To throw off a used tip, this part slides 12 mm down a pipette's cone and pushes on the tip's collar, 8.4 to 8.8 mm across, with up to 25 N. Heights are from the handle's foot, x is the distance from the axis towards the back: the collar's top is at -84 mm; the cone is 7.5 mm across at -82.5, 9.2 at -20.5 and 13 at -13, with a guiding hexagon of 15.6 mm over corners from -8 to its flange at 7 mm. A pusher presses down at 6.5 mm with a 3.6 mm wide tongue at x = 16.2 to 17.4, flanked by two springy prongs beyond x = 14.3, 5.7 mm apart with barbs 4.4 mm apart at 3 mm height. The handle is open to 11 mm round the axis and to x = 18.4 at the back, 10.4 mm wide there; the part is pulled off by hand, steamed at 121 °C, and needed 100,000 times a year.

It needs a smooth tube that bears steam and a latch that opens by hand. Polypropylene does both.

The bore at the end is 8.1 mm. It clears the cone and still lies 0.15 to 0.35 mm a side inside the collar's edge. At rest the end stands at -82.5 mm, 1.5 mm above the tip, so it never unseats one. The wall is 1.2 mm, measured level; outside, the tube grows from 10.5 to 12.2 mm and then flares over the hexagon, deeper towards the back. There the flare runs out 6.3 mm in 7.2 mm of height, 41° from the axis, so square to its face the wall is only 1.2 x cos 41° = 0.9 mm.

At the top a lug 5.4 mm wide and 3 mm high goes between the prongs, and their barbs snap under it. Its top corners slope to spread them. The push acts 2.7 mm beyond the lug's root: 25 x 2.7 / (5.4 x 3²/6) = 8 MPa, leaving out lead-in and gusset. A wider shoulder and a gusset lead the load into the wall. One core forms the whole inside, and the gate hides on the lug.

The part in FreeCAD (millimetres):

```python
"""Ejector sleeve."""

import math

import FreeCAD as App
import Part
from FreeCAD import Vector

PLAY = 0.2
SLEEVE_END, SLEEVE_TOP, SLEEVE_WALL, LUG_HALF, LUG_FOOT, LUG_LEAD = -82.5, 6.5, 1.2, 2.7, 3.5, (0.7, 1.2)
SLEEVE_ROWS = [(SLEEVE_END, 5.25, 5.25), (-20.5, 6.1, 6.1), (-13.3, 9.1, 12.4), (SLEEVE_TOP, 9.3, 12.6)]  # z, radius, reach to the back
PRONG_IN = 14.3
PUSHER_HALF = 4.5


def block(x, y, z):
    return Part.makeBox(abs(x[1] - x[0]), abs(y[1] - y[0]), abs(z[1] - z[0]), Vector(min(x), min(y), min(z)))


def prism(points, direction):
    return Part.Face(Part.makePolygon(points + points[:1])).extrude(direction)


def sleeve_form(wall):
    sections = []
    for z, radius, reach in SLEEVE_ROWS:
        circle = Part.Circle(Vector(0, 0, z), Vector(0, 0, 1), radius - wall)
        ellipse = Part.Ellipse(Vector(0, 0, z), reach - wall, radius - wall)
        front = Part.ArcOfCircle(circle, math.pi / 2, 3 * math.pi / 2)
        back = Part.ArcOfEllipse(ellipse, -math.pi / 2, math.pi / 2)
        sections.append(Part.Wire([front.toShape(), back.toShape()]))
    return Part.makeLoft(sections, True, True)


outside, inside = sleeve_form(0), sleeve_form(SLEEVE_WALL)
sleeve = outside.makeFillet(0.6, [e for e in outside.Edges if e.CenterOfMass.z < SLEEVE_END + 0.1])

lug = block((10, 17.8), (-LUG_HALF, LUG_HALF), (LUG_FOOT, SLEEVE_TOP))  # lug for the pusher's prongs, with a lead-in
for side in (1, -1):
    lead = prism([
        Vector(PRONG_IN - PLAY, side * LUG_HALF, SLEEVE_TOP),
        Vector(PRONG_IN - PLAY, side * (LUG_HALF - LUG_LEAD[0]), SLEEVE_TOP),
        Vector(PRONG_IN - PLAY, side * LUG_HALF, SLEEVE_TOP - LUG_LEAD[1]),
    ], Vector(4, 0, 0))
    lug = lug.cut(lead)

shoulder = block((9, PRONG_IN - PLAY), (-PUSHER_HALF, PUSHER_HALF), (LUG_FOOT, SLEEVE_TOP))  # a shoulder and a gusset spread its load into the wall
gusset = prism([
    Vector(12, -0.8, LUG_FOOT),
    Vector(12, -0.8, LUG_FOOT - 3.2),
    Vector(17, -0.8, LUG_FOOT),
], Vector(0, 1.6, 0))

sleeve = sleeve.fuse(lug).fuse(shoulder).fuse(gusset).removeSplitter()
result = sleeve.cut(inside).removeSplitter()
Part.show(result)
```
